Gloved users press five keys and read a display through the face of a lab instrument that is wiped with ethanol. This face lies in a recess 0.25 mm deep and about 90 wide by 51.7 high, its sides converging to the top and bottom; the datum is the middle of the face's top edge, y up the slope, z from the recess floor. Switch buttons, 3.5 mm across, stand at z = 0.35 at x = -30, -15, 0, 15 and 30.5, y = -37, over round openings of 11.6 mm (12.6 for the last), and travel 0.25 mm. A window pane 79 × 23 lies flush below at y = -18, over a 74 × 19 display. Key force should stay under 3.5 N; 5,000 a year.

A single film leaves no gaps for ethanol. Hard-coated polycarbonate, 0.254 mm thick, bends easily enough for a 0.25 mm stroke and fills its recess, standing proud only by its adhesive, usually 0.05 mm.

Each key is embossed hot by 0.3 mm, which gives a rim that gloves can feel. On 0.05 mm of adhesive, that brings its hollow underside just to the button, at z = 0.35. Embossing by the full 0.35 mm would suit a film that lay on the recess floor, but on the adhesive it would clear the button by 0.05 mm, which is lost motion. The sides slope at 45°, which the film can follow. Keys are 12 mm across, and the last is 13. The film then flexes over the opening around the 3.5 mm button.

The 70 × 15 mm window is cut out, and the film overlaps the pane by 3.5 mm or more all round to seal it. Outline and window are trimmed after embossing, so they stay true to the keys. A button that sits low adds to the force, so that needs a test.

CAD program (CadQuery, mm):

```python
"""Overlay."""

import cadquery as cq

OVERLAY = [(41.6, 0, 2), (46, -33, 30), (35, -51.3, 14)]  # right half: x, y, corner radius
OVERLAY_T, EMBOSS = 0.254, 0.3  # 10 mil hard-coated film, with no adhesive within 1 of a key; 0.05 of adhesive lifts the keys to the buttons, at 0.35
WINDOW_L, WINDOW_W, WINDOW_R, WINDOW_Y = 70, 15, 0.75, -18.5
KEYS, KEY_Y = [(-30, 12), (-15, 12), (0, 12), (15, 12), (30.5, 13)], -37  # x, diameter


def both_halves(half):
    return half + [(-x, y, r) for x, y, r in reversed(half)]


def rounded(corners, thickness):
    """A polygonal plate with a radius of its own at each corner."""
    plate = cq.Workplane("XY").polyline([c[:2] for c in corners]).close().extrude(thickness)
    for x, y, r in corners:
        corner = cq.selectors.NearestToPointSelector((x, y, thickness / 2))
        plate = plate.edges("|Z").edges(corner).fillet(r)
    return plate


def key_cone(x, d, z):
    return cq.Solid.makeCone(d / 2, d / 2 - EMBOSS, EMBOSS, pnt=cq.Vector(x, KEY_Y, z))


window = (
    cq.Workplane("XY", origin=(0, WINDOW_Y, 0))
    .rect(WINDOW_L, WINDOW_W)
    .extrude(OVERLAY_T)
    .edges("|Z")
    .fillet(WINDOW_R)
)

overlay = rounded(both_halves(OVERLAY), OVERLAY_T).cut(window)
for x, d in KEYS:
    overlay = overlay.union(key_cone(x, d, OVERLAY_T))
for x, d in KEYS:
    overlay = overlay.cut(key_cone(x, d, 0))

result = overlay
```
